A six-row seeder needs one kind of pin for its press rollers and for the links on which its rows trail: 36 a machine, 1,800 a year.

- Each pin spans two 4 mm side plates, 92 mm apart inside, with 12.2 mm holes.
- Between them turns either a nylon roller hub, 91 mm long with a 12 mm bore, or a link on 12 mm plain bushes.
- The pin goes in from one side and comes out again with hand tools.
- It may stand out at most 10 mm beyond either plate.
- Worst load: the whole tool frame resting on one roller, 2.3 kN, spread along the hub.
- Soil, water and fertiliser reach it.

A plain headed pin with a retaining ring suits both jobs: no thread to seize in soil, and the side plates can't be squeezed onto the hub.

The shank is 11.9 mm, a running fit in the 12 mm bores. Spread over 96 mm between the plates' middles, 2.3 kN bends it with 2.3 x 96 / 8 = 28 N m. That is about 167 MPa, too near the yield of S235 for a part that also wears, so it is C45.

The head is 20 mm across and 5 thick, well over the 12.2 mm hole. Head to groove is 100.8 mm, which gives 0.8 mm of play over the plates' 100. The 11.5 mm groove takes a standard DIN 471 ring, and the pin ends 5.8 mm beyond the plate.

All diameters share one axis, so the pin is turned from bar. Broken edges help it into the bushes, and zinc slows the rust.

The model, in CadQuery:

```python
"""Roller axle."""

import cadquery as cq

PIN_HEAD_T = 5
END_PLAY = 0.8
ROW_IN = 92
ROW_T = 4
ROLLER_PIN = 12

# A headed pin, its head under z = 0, with a DIN 471 groove beyond the grip.
grip = ROW_IN + 2 * ROW_T
groove = 11.5
clip = 1.3
edge = 0.8

head = (
    cq.Workplane("XY")
    .circle((ROLLER_PIN + 8) / 2)
    .extrude(-PIN_HEAD_T)
    .edges("%CIRCLE")
    .chamfer(edge)
)

pin = (
    cq.Workplane("XY")
    .circle((ROLLER_PIN - 0.1) / 2)
    .extrude(grip + clip + 4.5)
    .faces(">Z")
    .edges()
    .chamfer(edge)
)

clip_groove = (
    cq.Workplane("XY")
    .workplane(offset=grip + END_PLAY)
    .circle(ROLLER_PIN)
    .circle(groove / 2)
    .extrude(clip)
)

result = pin.cut(clip_groove).union(head)
```
